In a six-speed gearbox this upright shaft turns at 499 to 1,047 rpm, either way, in oil; one of three keyed gears brings it up to 144 N m, which leaves through a fourth or, at 20:42, through a sliding gear. Heights count from the top of the lower bearing, 25 x 62 x 17 mm: an 8 mm spacer and the four gears, with 45 mm bores and 14 mm keyways, reach up to 203.5 mm; the sliding gear, with 42 teeth of module 3, 24 mm wide and 132 mm across, waits at 205.5 mm on an axis 93 mm away and rises into mesh at 260.5 mm; the upper bearing, 30 x 72 x 19 mm, starts at 327 mm. The shaft is lowered through a 67 mm hole, must end below 352 mm, and is needed 60 times a year.

A separate 20-tooth pinion won't fit: its 52.5 mm root circle over a 45 mm bore leaves 3.75 mm, less than the keyway's depth. So the pinion is cut on the shaft. At 66 mm across, it passes the 67 mm hole. It is 28 mm wide, 2 mm more than its mate at each end, and its lower tooth ends are pointed because the mate enters there.

The 50 mm body leaves 93 - 66 - 25 = 2 mm beside the waiting gear. The gears' seat ends 1 mm short of their stack, so a screw in the foot clamps bearing, spacer and gears against the body.

Twisting is mild: 16 x 143,600 / (π x 39.5³) = 12 N/mm² under a key seat. Thickness serves stiffness; the bow is estimated at 0.06 mm, to be tested.

The shaft is turned from 20MnCr5, milled and hobbed. The pinion is case-hardened; seats and flanks are ground.

CAD program (CadQuery, mm):

```python
"""Second shaft. The low range's pinion is cut on it; a screw in its foot clamps the lower bearing and the four keyed gears against its body."""

import cadquery as cq
from math import acos, atan2, cos, degrees, dist, hypot, pi, radians, sin, sqrt, tan


def polar(radius, angle, centre=(0, 0)):
    return centre[0] + radius * cos(radians(angle)), centre[1] + radius * sin(radians(angle))


def heading(start, end):
    return degrees(atan2(end[1] - start[1], end[0] - start[0]))


PITCH = {12: 1.75}
KEY_14 = (14, 9, 5.5, 3.8)
CIRCLIP = {30: (28.6, 1.5, 3.5)}  # DIN 471: groove, thickness, width
SHAFT_BEARING = (25, 62, 17)
UPPER_BEARING = (30, 72, 19)  # 6306
TIGHT = 0.015  # on a journal that takes a bearing's inner ring
UNDERCUT = 1.2, 2  # at a ground shoulder: off the diameter, width
GROOVE_ROOT = 0.5
SHOULDER_ROOT = 1
EDGE = 0.5
LOWER_DECK = (272, 297)
BEARING_TOP = 643
MOTOR_AT = (-182, 0)
PRESSURE_ANGLE, FLANK_PLAY = 20, 0.06
INPUT_MODULE, HELIX, INPUT_PAIR = 2.5, 15, (26, 36)
CHANGE_MODULE = 3
FAST_PAIR = (31, 31)
LOW_PAIR = (20, 42)
FINAL_MODULE = 4
FINAL_PAIR = (18, 52)
TOOTH_ROOF, ROOF_START = 120, 0.1  # the pointed ends of teeth that slide into mesh: included angle; where they run out, over the root
ROOF_SLOPE = 1 / tan(radians(TOOTH_ROOF / 2))
VALLEY_SLOPE = sqrt(1 - ROOF_SLOPE ** 2)  # outward, between two roofs, which thus lean 45 degrees to the gear's face
STEP_FACE = 20
RANGE_FACE = 24
INPUT_CENTRES = INPUT_MODULE * sum(INPUT_PAIR) / 2 / cos(radians(HELIX))
CHANGE_CENTRES = CHANGE_MODULE * sum(FAST_PAIR) / 2
FIRST_AT = polar(INPUT_CENTRES, 203, MOTOR_AT)
THIRD_AT = polar(FINAL_MODULE * sum(FINAL_PAIR) / 2, 193)
SECOND_AT = polar(CHANGE_CENTRES, heading(FIRST_AT, THIRD_AT) + degrees(acos(dist(FIRST_AT, THIRD_AT) / 2 / CHANGE_CENTRES)), FIRST_AT)
SECOND_D = 45
SECOND_BODY = 50
SECOND_PLAY = 0.02
FIXED_KEY = 90
UPPER_SHOULDER = (40, 4)
CLIP_END, DRAW_GAP, END_TAP = 4, 1, (12, 28)  # a shaft past its circlip's bearing; what a clamped seat is short; the threads in the shafts' ends
LEVER_X, RANGE_Z, SPEED_Z = -213, 572, 430
RANGE_SWING = 45
SPEED_SWING = 52.5
RANGE_ARM = 72
SPEED_ARM = 58
RANGE_ARM_TURN = -RANGE_SWING / 2
RANGE_ROLLER = polar(RANGE_ARM, RANGE_ARM_TURN, (LEVER_X, RANGE_Z))
RANGE_SHIFT, SPEED_SHIFT = round(2 * (RANGE_Z - RANGE_ROLLER[1])), round(SPEED_ARM * sin(radians(SPEED_SWING)))
FORK_ROOM = 4
COLLAR_LENGTH = 28
STEP_PITCH, RANGE_PITCH = STEP_FACE + 2, RANGE_FACE + 2
TRIPLE_COLLAR_Z, DOUBLE_COLLAR_Z = SPEED_Z - COLLAR_LENGTH / 2, RANGE_Z - RANGE_SHIFT / 2 - COLLAR_LENGTH / 2
LOW_HUB = RANGE_FACE + 1 + FORK_ROOM + COLLAR_LENGTH
LOW_HUB_Z = DOUBLE_COLLAR_Z + COLLAR_LENGTH - LOW_HUB
TRIPLE_Z, DOUBLE_Z = TRIPLE_COLLAR_Z + 1 - 3 * STEP_PITCH, LOW_HUB_Z + 1 - RANGE_PITCH
SLOW_Z = TRIPLE_Z - SPEED_SHIFT
HIGH_Z, LOW_Z = DOUBLE_Z, DOUBLE_Z + RANGE_PITCH + RANGE_SHIFT
STACK = (SLOW_Z, 353, 413, 465, HIGH_Z + RANGE_FACE)  # where the hubs on the second shaft meet
OVERHANG = 2

SECOND_SPAN = BEARING_TOP - UPPER_BEARING[2] - LOWER_DECK[1]
SECOND_FOOT, SECOND_TOP = DRAW_GAP - SHAFT_BEARING[2], SECOND_SPAN + UPPER_BEARING[2] + CLIP_END
SECOND_KEYS = [end + way * (FIXED_KEY / 2 + 4) - LOWER_DECK[1] for end, way in ((STACK[0], 1), (STACK[-1], -1))]
RIM_TEETH = LOW_PAIR[0]
RIM_Z, RIM_FACE = LOW_Z - OVERHANG - LOWER_DECK[1], RANGE_FACE + 2 * OVERHANG
RIM_TURN = heading(SECOND_AT, THIRD_AT) + 180 / RIM_TEETH


def tooth_flank(module, teeth):
    """Radius and angle from the tooth's middle, root to tip, as the hob's rounded corner and straight flank generate them."""
    radius, slope, corner = module * teeth / 2, radians(PRESSURE_ANGLE), 0.2 * module
    half, centre_depth = pi * module / 4 - FLANK_PLAY, 1.25 * module - corner
    centre = half + centre_depth * tan(slope) + corner / cos(slope)
    hob = [(centre - corner * cos(n), centre_depth + corner * sin(n), n) for n in map(radians, (90, 68, 50, 38, 29))]
    spread_squared = 1 + 1 / tan(slope) ** 2
    tip = (radius - sqrt(radius ** 2 + spread_squared * ((radius + module) ** 2 - radius ** 2))) / spread_squared
    hob += [(half + depth * tan(slope), depth, slope) for depth in (0.9 * module, 0.5 * module, 0, tip / 2, tip)]
    flank = []
    for along, depth, normal in hob:
        aside = -depth / tan(normal)
        flank.append((hypot(radius - depth, aside), degrees(atan2(aside, radius - depth) + (along - aside) / radius)))
    return flank


def tooth_valley(module, root, z):
    """A vee along x that deepens from the root outward, and so slopes the ends of the teeth on both its sides."""
    side, reach = 2 * module, 3 * module
    vee = (
        cq.Workplane("YZ", origin=(root + ROOF_START, 0, z))
        .polyline([(0, 0), (-side, -side * ROOF_SLOPE), (-side, -reach), (side, -reach), (side, -side * ROOF_SLOPE)])
        .close()
        .val()
    )
    return cq.Solid.extrudeLinear(vee, [], cq.Vector(reach, 0, reach * VALLEY_SLOPE))


def gear_rim(module, teeth, z, face, turn):
    flank = tooth_flank(module, teeth)
    (root, root_angle), tip, pitch = flank[0], flank[-1][0], 360 / teeth
    gear = cq.Workplane("XY", origin=(0, 0, z)).moveTo(*polar(root, turn - root_angle))
    for k in range(teeth):
        middle = turn + k * pitch
        rising = [polar(r, middle - a) for r, a in flank]
        falling = [polar(r, middle + a) for r, a in reversed(flank)]
        gear = (
            gear.spline(rising[1:], includeCurrent=True)
            .threePointArc(polar(tip, middle), falling[0])
            .spline(falling[1:], includeCurrent=True)
            .threePointArc(polar(root, middle + pitch / 2), polar(root, middle + pitch - root_angle))
        )
    gear = gear.close().extrude(face)
    valley = tooth_valley(module, module * teeth / 2 - 1.25 * module, z)
    valleys = [valley.rotate((0, 0, 0), (0, 0, 1), turn + (k + 0.5) * pitch) for k in range(teeth)]
    return gear.cut(cq.Workplane("XY").newObject(valleys))


def second_shaft_blank():
    seat, body = STACK[0] + DRAW_GAP - LOWER_DECK[1], STACK[-1] - LOWER_DECK[1]
    depth, width = UNDERCUT[0] / 2, UNDERCUT[1]
    g = GROOVE_ROOT
    lower_r = (SHAFT_BEARING[0] + TIGHT) / 2
    gear_r = (SECOND_D - SECOND_PLAY) / 2
    body_r = SECOND_BODY / 2
    shoulder_r, shoulder = UPPER_SHOULDER[0] / 2, SECOND_SPAN - UPPER_SHOULDER[1]
    upper_r = (UPPER_BEARING[0] + TIGHT) / 2
    relief_r = UPPER_BEARING[0] / 2 - depth
    clip_r, clip = CIRCLIP[UPPER_BEARING[0]][0] / 2, SECOND_SPAN + UPPER_BEARING[2]
    clip_top = clip + CIRCLIP[UPPER_BEARING[0]][1] + 0.1

    blank = (
        cq.Workplane("XZ")
        .moveTo(0, SECOND_FOOT)
        .lineTo(lower_r - EDGE, SECOND_FOOT)
        .lineTo(lower_r, SECOND_FOOT + EDGE)
        # the lower bearing's seat and its undercut
        .lineTo(lower_r, seat - width)
        .lineTo(lower_r - depth + g, seat - width)
        .tangentArcPoint((-g, g))
        .lineTo(lower_r - depth, seat - g)
        .tangentArcPoint((g, g))
        .lineTo(gear_r - EDGE, seat)
        .lineTo(gear_r, seat + EDGE)
        # the gears' seat and its undercut
        .lineTo(gear_r, body - width)
        .lineTo(gear_r - depth + g, body - width)
        .tangentArcPoint((-g, g))
        .lineTo(gear_r - depth, body - g)
        .tangentArcPoint((g, g))
        .lineTo(body_r - EDGE, body)
        .lineTo(body_r, body + EDGE)
        # the body and the upper shoulder
        .lineTo(body_r, shoulder - EDGE)
        .lineTo(body_r - EDGE, shoulder)
        .lineTo(shoulder_r + SHOULDER_ROOT, shoulder)
        .tangentArcPoint((-SHOULDER_ROOT, SHOULDER_ROOT))
        .lineTo(shoulder_r, SECOND_SPAN - EDGE)
        .lineTo(shoulder_r - EDGE, SECOND_SPAN)
        # the upper bearing's seat, between its undercut and the circlip
        .lineTo(relief_r + g, SECOND_SPAN)
        .tangentArcPoint((-g, g))
        .lineTo(relief_r, SECOND_SPAN + width - g)
        .tangentArcPoint((g, g))
        .lineTo(upper_r, SECOND_SPAN + width)
        .lineTo(upper_r, clip)
        .lineTo(clip_r, clip)
        .lineTo(clip_r, clip_top)
        .lineTo(upper_r, clip_top)
        .lineTo(upper_r, SECOND_TOP - EDGE)
        .lineTo(upper_r - EDGE, SECOND_TOP)
        .lineTo(0, SECOND_TOP)
        .close()
        .revolve(360, (0, 0, 0), (0, 1, 0))
        .union(gear_rim(CHANGE_MODULE, RIM_TEETH, RIM_Z, RIM_FACE, RIM_TURN))
    )

    # the edges in which the body meets the pinion's faces
    heights = (round(RIM_Z, 2), round(RIM_Z + RIM_FACE, 2))
    return (
        blank.edges("%CIRCLE")
        .filter(lambda e: abs(e.radius() - body_r) < 0.005 and round(e.Center().z, 2) in heights)
        .fillet(SHOULDER_ROOT)
    )


def tap(size, depth):
    """A threaded hole down from the origin, which ends in the drill's point."""
    r, drilled = round(size - PITCH[size], 1) / 2, depth + 3 * PITCH[size]
    return (
        cq.Workplane("XZ")
        .polyline([(0, 0), (0, -drilled - 0.6 * r), (r, -drilled), (r, -depth), (size / 2, -depth), (size / 2, 0)])
        .close()
        .revolve(360, (0, 0, 0), (0, 1, 0))
    )


key_seats = (
    cq.Workplane("YZ", origin=(SECOND_D / 2 - KEY_14[2], 0, 0))
    .pushPoints([(0, z) for z in SECOND_KEYS])
    .slot2D(FIXED_KEY, KEY_14[0], 90)
    .extrude(KEY_14[1])
    .faces("<X")
    .edges()
    .fillet(GROOVE_ROOT)
)
end_tap = tap(*END_TAP)

result = (
    second_shaft_blank()
    .cut(key_seats)
    .cut(end_tap.rotate((0, 0, 0), (1, 0, 0), 180).translate((0, 0, SECOND_FOOT)))
    .cut(end_tap.translate((0, 0, SECOND_TOP)))
)
```
